- Links the armature of a bypass contactor to its contact bridge; slides 4.5 forward to close. 9,000 a year.
- Datum, mm: z forward from the deck's front face, x across, h along the armature.
- Deck guide: hole of 8.4 crossed by a slot 28.4 × 3.4, from z 0 to -9. The carrier rests on the deck when open.
- Armature: steel, 24 wide in x, 8 thick, back face at z 3. A pin of 3 × 30 lies across it at z 6.5.
- Live contact bridge: hole 8.2, 5 thick, front face at z -15.3 when open; must lag by 1.2.
- Contact spring behind the bridge: bore 8.8, 21 long, up to 133 N, held by a washer and a 3.5 × 16 tapping screw.
- Two return springs at x ±20: bore 6.1, seated at z 3, 23 N together when closed.
- Room: 51.2 across x; 19.4 in h between the deck's posts.

The magnet pulls at one end and the contact spring at the other, with live copper between them. The carrier must therefore insulate as well as pull. It is moulded in flame-retardant, glass-filled PBT along its stem, with two slides for the pin's holes.

The bridge rides on the 8 mm stem and stops against the ends of two wings. Once the tips meet, the wings move on and the spring alone presses the bridge. In the deck's slot the same wings stop the carrier from turning.

The armature lies between two cheeks, 0.35 mm clear on each side, and pulls through its pin. Closed, the springs add up to 133 + 23 = 156 N, or 156 / (2 × 2.65 × 3) = 10 MPa where the pin bears on the cheeks.

The stem is cored from both ends, which keeps its wall near 2 mm.  Low pegs on the head centre the return springs.

The part in CadQuery (millimetres):

```python
"""Carrier. The head rests on the deck at z = 0; the bridge rides on the stem and stops on the wings."""

import math
import cadquery as cq

SIDES = (-1, 1)
BAR_T = 5
BAR_D = 150
GAP = 3.3
TIP = (24, 12, 2)
STEM = 8
WING = (28, 3)
CONTACT_D = BAR_D + BAR_T
BRIDGE_D = CONTACT_D - 2 * TIP[2] - GAP - BAR_T
DECK, DECK_D = (56, 108, 3), CONTACT_D + BAR_T
HEAD, HEAD_D = (49, 18, 3), DECK_D + DECK[2]
STACK = 24
ARMATURE_T = 8
PIN_Z = 3.5
CONTACT_SPRING = (12.8, 2, 21)
RETURN_X = 20
STEM_D = BRIDGE_D - CONTACT_SPRING[2]
CASE_PILOT = 3
PIN_HOLE = 3.1


def drafted(w, l, z0, z1, r=0, draft=0.5, at=(0, 0)):
    """A block of w x l at z0 that narrows toward z1."""
    shrink = abs(z1 - z0) * math.tan(math.radians(draft))
    sections = []
    for z, less in ((z0, 0), (z1, shrink)):
        section = cq.Sketch().rect(w - 2 * less, l - 2 * less)
        if r:
            section = section.vertices().fillet(r).reset()
        sections.append(section.moved(cq.Location(cq.Vector(*at, z))))
    return cq.Workplane().placeSketch(*sections).loft(ruled=True)


def peg(d, z0, z1, at=(0, 0), draft=0.6):
    """A round boss or core of diameter d at z0 that narrows toward z1."""
    high = abs(z1 - z0)
    return cq.Workplane(
        obj=cq.Solid.makeCone(
            d / 2,
            d / 2 - high * math.tan(math.radians(draft)),
            high,
            cq.Vector(*at, z0),
            cq.Vector(0, 0, z1 - z0),
        )
    )


end = STEM_D - HEAD_D
carrier = drafted(*HEAD[:2], 0, HEAD[2], 2)
for s in SIDES:
    carrier = carrier.union(
        drafted(3, 14, HEAD[2], HEAD[2] + ARMATURE_T - 0.3, at=(s * (STACK / 2 + 1.85), 0))
    ).union(peg(5.2, HEAD[2], HEAD[2] + 1.4, (s * RETURN_X, 0), 10))

pin_hole = (
    cq.Workplane("YZ", origin=(0, 0, HEAD[2] + PIN_Z))
    .circle(PIN_HOLE / 2)
    .extrude(16, both=True)
)
carrier = (
    carrier.union(drafted(*WING, 0, BRIDGE_D + BAR_T - HEAD_D))
    .union(peg(STEM, 0, end, draft=0.5))
    .cut(peg(4, HEAD[2], end / 2 + 2))
    .cut(peg(CASE_PILOT, end, end / 2 - 1))
    .cut(pin_hole)
)

result = carrier
```
